Most of a drone's electronics sit on one tray that slides into its body and ends in a wall where the battery drawer docks, at X −224 (X forward along the axis, Y to the belly). The tube has a 110 mm bore, 9 mm ribs on the diagonals in to radius 50, and M3 screws at +Z at X −220 and −296; a frame ahead has rails for a 3 mm plate 97 mm wide at Y −10 to −13, and screws at X −191, Y 12, Z ±48.5. It carries a power board (holes 88 × 80, X −158, Y −5), a flight controller (30.5 square, X −142), a satellite receiver tilted 45° at X −207, a radio at X −260, Z 46, clamped over a 1 mm heat spreader that lies at Z 47 and has two 2.5 mm locating holes 55 apart, a camera at X −248, Y 46, an arming socket at X −203, Y 45, and, in the wall, a battery plug at Y −21 and a signal plug at Y −10, Z −42. Landings reach 10 g; 50 a year.

So many mounts in different directions suit one printed piece. At 50 a year PA12 powder printing needs no tooling, and the fitters wire everything on the bench.

A deck 3 mm thick and 97 wide slides into the frame's rails on a chamfered front edge. The power board hangs on its belly side and the flight controller stands on the other; a 28 mm wide opening lets the battery leads cross.

The rear wall is a 2 mm web with a rim 8 mm deep, 109.6 mm across, notched for the tube's ribs. It is thickened at the plugs. The battery plug's window leaves it 1 mm of float each way, as the drawer never arrives quite true.

Two arms, 3 mm thick and stiffened by ribs, reach back beside the battery to the radio and the camera. The radio's arm also takes a screw through the skin at its end. A 45° wedge seats the receiver.

The part in build123d (millimetres):

```python
"""Avionics tray, in the drone's axes.

The deck, its boards, the receiver and the battery plug are placed in the deck's own axes: z toward -Y, away from the belly, and y along Z.
"""

from build123d import *

SKIN_R = 60
LAND_R = 55
PLAY = 0.2
SPIGOT_R = LAND_R - PLAY
BOSS_R, BOSS_D = 47, 9  # inner end and width of the insert bosses
TOP_SCREW_X = (-220, -296)
DIAGONALS = (45, 135, 225, 315)
BELLY = 270
RIB_W = 9
RIB_R = 50
CLEAR_M3 = 3.4
INSERT_D = 4
PILOT_D = 2.3
SPOT_D = 6.2
PILOT_BOSS, PILOT_DEPTH, LEAD = 7, 8, 0.8  # bosses for tapping screws, lead-in of the spigots
FRAME_X = (-49, -191)
DECK_Z, DECK_T, DECK_W, DECK_X, REAR_WALL_T = 10, 3, 97, (-109, -224), 8
DECK_WINDOW_X = -169
DECK_WINDOW_W = 28
DECK_SCREW_Y, DECK_SCREW_Z, DECK_POST_D = 12, 48.5, 8.4
BOARD_X = -158
BOARD_Z = 5
BOARD_HOLES = (88, 80)
CONTROLLER_X = -142
CONTROLLER_HOLES = 30.5
GNSS_X = -207
GNSS_Z = 37
GNSS_TILT = 45
GNSS_HOLES = 32
GNSS_SEAT = 7
ARM_T = 3
RADIO_X = -260
RADIO_SIZE = (36, 16, 8)
RADIO_HOLES = 44
RADIO_LEAD_AT = (-11, 41)
SPREADER_SIZE = (90, 52, 1)
SPREADER_PINS = 55
SPREADER_PIN_D = 2.1
SPREADER_PIN_TIP = 1
CAMERA_X, CAMERA_R, CAMERA_W, CAMERA_HOLES, LENS_D = -248, 46, 22, 30, 14  # it looks down and ahead in forward flight, and level in the hover
PLUG_Z, PLUG_HOLES, PLUG_BODY, PLUG_FLOAT = 21, 38, (28, 13), 1  # blind-mate battery plug
SIGNAL_AT = (-10, -42)
SIGNAL_HOLES = 22
SIGNAL_BODY = (14, 7)
SIGNAL_SUNK = 5
ARMING_X = -203
ARMING_R = 45
TRAY_X = (DECK_X[1], -376, -662)
RUNNER_R = RIB_R - 0.3
UP = (Align.CENTER, Align.CENTER, Align.MIN)
CUT = Mode.SUBTRACT


def radial(x, r, turn):
    """At station x and radius r, with z pointing outward."""
    return Rot(turn, 0, 0) * Pos(x, 0, r)


def fore(x, y=0, z=0):
    """With z pointing toward the nose."""
    return Location(Plane((x, y, z), x_dir=(0, 1, 0), z_dir=(1, 0, 0)))


def aft(x, y=0, z=0):
    """With z pointing toward the tail."""
    return fore(x, y, z) * Rot(180, 0, 0)


def lifted(places, by):
    return [p * Pos(0, 0, by) for p in places]


def pair(span):
    return (-span / 2, span / 2)


def ears(place, span):
    return [place * Pos(u, 0, 0) for u in pair(span)]


FLIP = Rot(180, 0, 0)
TOP_SCREWS = [radial(x, 0, 0) for x in TOP_SCREW_X]
DECK = Rot(90, 0, 0)
DECK_TOP, WALL_X = DECK_Z + DECK_T, DECK_X[1] + REAR_WALL_T
DECK_SCREWS = [aft(FRAME_X[1], DECK_SCREW_Y, z) for z in pair(2 * DECK_SCREW_Z)]
BOARD = DECK * Pos(BOARD_X, 0, BOARD_Z) * FLIP
BOARD_SCREWS = [BOARD * Pos(u, v, 0) for u in pair(BOARD_HOLES[0]) for v in pair(BOARD_HOLES[1])]
CONTROLLER = DECK * Pos(CONTROLLER_X, 0, DECK_TOP)
DAMPERS = [CONTROLLER * Pos(u, v, 0) for u in pair(CONTROLLER_HOLES) for v in pair(CONTROLLER_HOLES)]
GNSS = DECK * Pos(GNSS_X, 0, GNSS_Z) * Rot(0, GNSS_TILT, 0) * Rot(0, 0, 90)
SPREADER, CAMERA = radial(RADIO_X, BOSS_R, 0) * FLIP, radial(CAMERA_X, CAMERA_R, BELLY) * FLIP
RADIO = SPREADER * Pos(0, 0, SPREADER_SIZE[2])
PLUG, ARMING = DECK * fore(WALL_X, 0, PLUG_Z), radial(ARMING_X, ARMING_R, BELLY) * Rot(0, 0, 90)
SIGNAL_PLUG = aft(TRAY_X[0] + SIGNAL_SUNK, *SIGNAL_AT)
GNSS_SCREWS = ears(GNSS, GNSS_HOLES)
CAMERA_SCREWS = ears(CAMERA, CAMERA_HOLES)
PLUG_SCREWS = ears(PLUG, PLUG_HOLES) + ears(SIGNAL_PLUG, SIGNAL_HOLES) + ears(ARMING, PLUG_HOLES)


def lathed(profile, mode=Mode.ADD):
    """Revolves (station, radius) about X."""
    with BuildSketch(Plane.XY) as s:
        Polygon(*profile, align=None)
    revolve(s.sketch, Axis.X, mode=mode)


def slab(x, y, z, mode=Mode.ADD, at=(Location(),)):
    """A box between pairs of coordinates, at each of the places."""
    with Locations(*[p * Pos(sum(x) / 2, sum(y) / 2, sum(z) / 2) for p in at]):
        Box(abs(x[1] - x[0]), abs(y[1] - y[0]), abs(z[1] - z[0]), mode=mode)


def post(at, d, z, mode=Mode.ADD):
    """A cylinder along the z of each place, between two heights."""
    with Locations(*lifted(at, min(z))):
        Cylinder(d / 2, abs(z[1] - z[0]), align=UP, mode=mode)


def bore(at, d, z):
    post(at, d, z, CUT)


def plate(outline, thickness, corner=0, mode=Mode.ADD):
    """An outline (x, z), extruded to both sides of the XZ plane."""
    with BuildSketch(Plane.XZ) as s:
        Polygon(*outline, align=None)
        if corner:
            fillet(s.vertices(), corner)
    extrude(s.sketch, thickness / 2, both=True, mode=mode)


def rounded(at, width, height, corner, z, mode=Mode.ADD):
    """A rectangle with round corners, extruded along the z of the place."""
    with BuildSketch(Plane(at * Pos(0, 0, min(z)))) as s:
        RectangleRounded(width, height, corner)
    extrude(s.sketch, abs(z[1] - z[0]), mode=mode)


def rib_notches(x):
    """Ways for the wall ribs of the tube."""
    slab(x, pair(RIB_W + 3 * PLAY), (RUNNER_R, SKIN_R), CUT, [Rot(t, 0, 0) for t in DIAGONALS])


def sector(x, r, turn, span, mode=Mode.ADD):
    """Part of a sleeve, span degrees wide about that turn."""
    with BuildSketch(Plane(Rot(turn - span / 2 + 90, 0, 0))) as s:
        Polygon((x[0], r[0]), (x[0], r[1]), (x[1], r[1]), (x[1], r[0]), align=None)
    revolve(s.sketch, Axis.X, span, mode=mode)


def insert_seats(at, top):
    bore(at, INSERT_D, (BOSS_R - 3, top + 1))


def panel_seat(place, body, z, play=0.5):
    """Window for a panel plug."""
    rounded(place, body[0] + 2 * play, body[1] + 2 * play, 2, z, CUT)


def signal_seat(place):
    """Boss in a wall, in which the flange of the signal plug or socket is sunk."""
    rounded(place, SIGNAL_HOLES + 11, SIGNAL_BODY[1] + 7, 5, (-PILOT_DEPTH, SIGNAL_SUNK))
    rounded(place, SIGNAL_HOLES + 7.6, SIGNAL_BODY[1] + 2.6, 3, (0, SIGNAL_SUNK), CUT)
    panel_seat(place, SIGNAL_BODY, (-PILOT_DEPTH - 2, 0))


front, rear = DECK_X
reach = GNSS_X + GNSS_SEAT - WALL_X + 1
with BuildPart(mode=Mode.PRIVATE) as deck:
    plate([(WALL_X - 1, DECK_Z), (front - 3, DECK_Z), (front, DECK_Z + 1), (front, DECK_TOP - 1), (front - 3, DECK_TOP), (WALL_X - 1, DECK_TOP)], DECK_W)
    slab((DECK_WINDOW_X, rear), pair(DECK_WINDOW_W), (DECK_Z, DECK_TOP), CUT)
    plate([(WALL_X - 1, GNSS_Z - GNSS_SEAT), (GNSS_X + GNSS_SEAT, GNSS_Z - GNSS_SEAT), (WALL_X - 1, GNSS_Z - GNSS_SEAT + reach)], GNSS_HOLES + PILOT_BOSS)
with BuildPart() as p:
    # rear wall, against which the drawer docks
    lathed([(WALL_X, 0), (WALL_X, SPIGOT_R), (rear + LEAD, SPIGOT_R), (rear, SPIGOT_R - LEAD), (rear, BOSS_R + 2), (WALL_X - 2, BOSS_R + 1), (WALL_X - 2, 0)])
    slab(pair(PLUG_HOLES + PILOT_BOSS), pair(PLUG_BODY[1] + 6), (-REAR_WALL_T, 0), at=[PLUG])
    panel_seat(PLUG, PLUG_BODY, (-REAR_WALL_T, 0), PLUG_FLOAT)
    add(deck.part, rotation=(90, 0, 0))
    signal_seat(SIGNAL_PLUG)
    post(DECK_SCREWS, DECK_POST_D, (0, FRAME_X[1] - rear))
    bore(DECK_SCREWS, CLEAR_M3, (0, DECK_T))
    bore(DECK_SCREWS, SPOT_D, (DECK_T, FRAME_X[1] - rear))
    # arms beside the battery, for the radio and the camera
    end = TOP_SCREW_X[1] - BOSS_D / 2
    slab((WALL_X, end), pair(RADIO_SIZE[1]), (BOSS_R, BOSS_R + ARM_T))
    sector((WALL_X, end), (BOSS_R + 1, SPIGOT_R), 0, 9)
    post(ears(SPREADER, SPREADER_PINS), SPREADER_PIN_D, (0, SPREADER_SIZE[2]))
    with Locations(*ears(RADIO, SPREADER_PINS)):
        Cone(SPREADER_PIN_D / 2, SPREADER_PIN_D / 4, SPREADER_PIN_TIP, align=UP)
    slab((WALL_X, CAMERA_X - CAMERA_HOLES / 2 - PILOT_BOSS / 2), (CAMERA_R, CAMERA_R + ARM_T), pair(CAMERA_W))
    slab((WALL_X, CAMERA_X + LENS_D / 2 + 2), (CAMERA_R, CAMERA_R + PILOT_DEPTH), pair(PILOT_BOSS + 1))
    post(CAMERA_SCREWS, PILOT_BOSS, (-PILOT_DEPTH, 0))
    bore([CAMERA], LENS_D + 0.6, (-PILOT_DEPTH, 0))
    bore([fore(rear, *RADIO_LEAD_AT)], 8, (0, 2 * REAR_WALL_T + 1))  # for the radio's leads
    # shelf of the arming socket
    slab((WALL_X - 1, ARMING_X + PLUG_BODY[1] / 2 + 2.5), (ARMING_R - PILOT_DEPTH, ARMING_R), pair(PLUG_HOLES + PILOT_BOSS + 1))
    panel_seat(ARMING, PLUG_BODY, (-PILOT_DEPTH, 0))
    # seats of the boards
    post(BOARD_SCREWS, PILOT_BOSS, (BOARD_Z - DECK_Z, 0))
    post(DAMPERS, PILOT_BOSS + 1, (-6, 0))
    bore(DAMPERS, INSERT_D, (-6, 0))
    bore(BOARD_SCREWS + ears(SPREADER, RADIO_HOLES) + CAMERA_SCREWS + PLUG_SCREWS, PILOT_D, (-PILOT_DEPTH, 0))
    bore(GNSS_SCREWS, PILOT_D, (-PILOT_DEPTH - 4, 0))
    rib_notches((WALL_X, rear))
    insert_seats(TOP_SCREWS, SPIGOT_R)

result = p.part
```
